Each wheel of a farm robot needs a centre cap that hides the wheel bolts and keeps the axle nut from working loose. Measure from the nut's outer face.

- The axle's M16 x 1.5 thread stands 12 mm out of the nut.
- Four M10 bolt heads, 16 mm across on an 80 mm circle, end 3 mm below the nut's face.
- The rim around them is 148 mm inside, and its edge lies 35 mm out. Nothing may stand beyond that edge, because the robot brushes gates.
- A 3 mm triangular badge plate with rounded corners that reach 51 mm radius goes on the front, on three M4 button screws on a 28 mm circle. Their heads are 2.2 mm high.

The cap comes off whenever a wheel does. It meets manure, disinfectant and hoses. 200 a year.

The cap can do both jobs if it is itself the second nut. Its M16 x 1.5 thread is 13 mm deep against 12 mm of axle, so the cap lands on the nut before the thread runs out, and locks it once it is drawn up hard.

Hand-tight is no lock, and no tool could grip a plain disc, which is smooth and round and hides the neck. So the disc has two 8 mm holes right through, opposite each other on a 90 mm circle, at 90 and 270 degrees in the model, where they miss the badge. They take a pin wrench with 7 mm pins, which leaves room for the coating. The pins are at least 12 mm long, to pass the badge's screw heads. It is turned through a socket extension, because the disc's face lies 11 mm inside the rim's edge.

It is turned from 6061 aluminium: every main face is round, and 200 a year don't justify a casting tool. Powder coating stands up to the wash.

A 40 mm neck carries a disc 116 mm across, which covers the bolt heads and backs the badge's corners. The disc starts 17 mm out and is 7 mm thick, so its face is at 24 mm. With badge and screw heads the stack reaches 29.2 mm, still 5.8 mm inside the rim's edge.

The three M4 holes are blind and run down into the neck, in the metal between the axle thread and the neck's outside.

The model, in FreeCAD:

```python
"""Hub cap. z runs outward along the axle, and the nut's outer face lies at z = 89."""

import math
import FreeCAD as App
import Part
from FreeCAD import Vector

CAP_D = 116
CAP_Z = (89, 106, 113)
HUB_PLATE_PCD = 28
WRENCH_PCD, WRENCH_HOLE_D = 90, 8  # for a pin wrench; the holes miss the badge
FINE_THREAD = (16, 1.5)
COARSE = {3: 0.5, 4: 0.7, 5: 0.8, 6: 1, 8: 1.25, 10: 1.5, 12: 1.75}
Z = Vector(0, 0, 1)


def turned(edges):
    """Revolves a closed profile in the XZ plane about the z axis."""
    return Part.Face(Part.Wire(edges)).revolve(Vector(0, 0, 0), Z, 360)


def lines(points):
    """Straight edges through (radius, z) points."""
    return Part.makePolygon([Vector(r, 0, z) for r, z in points]).Edges


def drill(points, way, d, depth):
    return [Part.makeCylinder(d / 2, depth, p, way) for p in points]


def tap(points, way, d, depth, pitch=None):
    """Blind threads, drilled three pitches deeper; the holes end in the drill's point."""
    pitch = pitch or COARSE[d]
    core = d - pitch
    end = depth + 3 * pitch
    hole = turned(lines([
        (0, 0), (d / 2, 0), (d / 2, depth), (core / 2, depth),
        (core / 2, end), (0, end + 0.3 * core), (0, 0),
    ]))
    turn = App.Rotation(Z, way)
    return [hole.transformed(App.Placement(p, turn).toMatrix()) for p in points]


def circle(pcd, count, z=0, start=45):
    angles = [math.radians(start + 360 * k / count) for k in range(count)]
    return [Vector(pcd / 2 * math.cos(a), pcd / 2 * math.sin(a), z) for a in angles]


low, under, top = CAP_Z
spigot_r, cap_r = 20, CAP_D / 2
fillet, edge, rim = 3, 0.5, 4

# The fillet between the spigot and the cap's underside
bend = fillet * (1 - math.sqrt(0.5))
arc = Part.Arc(
    Vector(spigot_r, 0, under - fillet),
    Vector(spigot_r + bend, 0, under - bend),
    Vector(spigot_r + fillet, 0, under),
).toShape()

cap = turned(
    lines([(0, low), (spigot_r - edge, low), (spigot_r, low + edge), (spigot_r, under - fillet)])
    + [arc]
    + lines([
        (spigot_r + fillet, under), (cap_r - edge, under), (cap_r, under + edge),
        (cap_r, top - rim), (cap_r - rim, top), (0, top), (0, low),
    ])
)

holes = tap([Vector(0, 0, low)], Z, FINE_THREAD[0], 13, FINE_THREAD[1])
holes += tap(circle(HUB_PLATE_PCD, 3, top, 60), -Z, 4, 9)
holes += drill(circle(WRENCH_PCD, 2, top, 90), -Z, WRENCH_HOLE_D, top - under)

for hole in holes:
    cap = cap.cut(hole)

result = cap.removeSplitter()
Part.show(result)
```
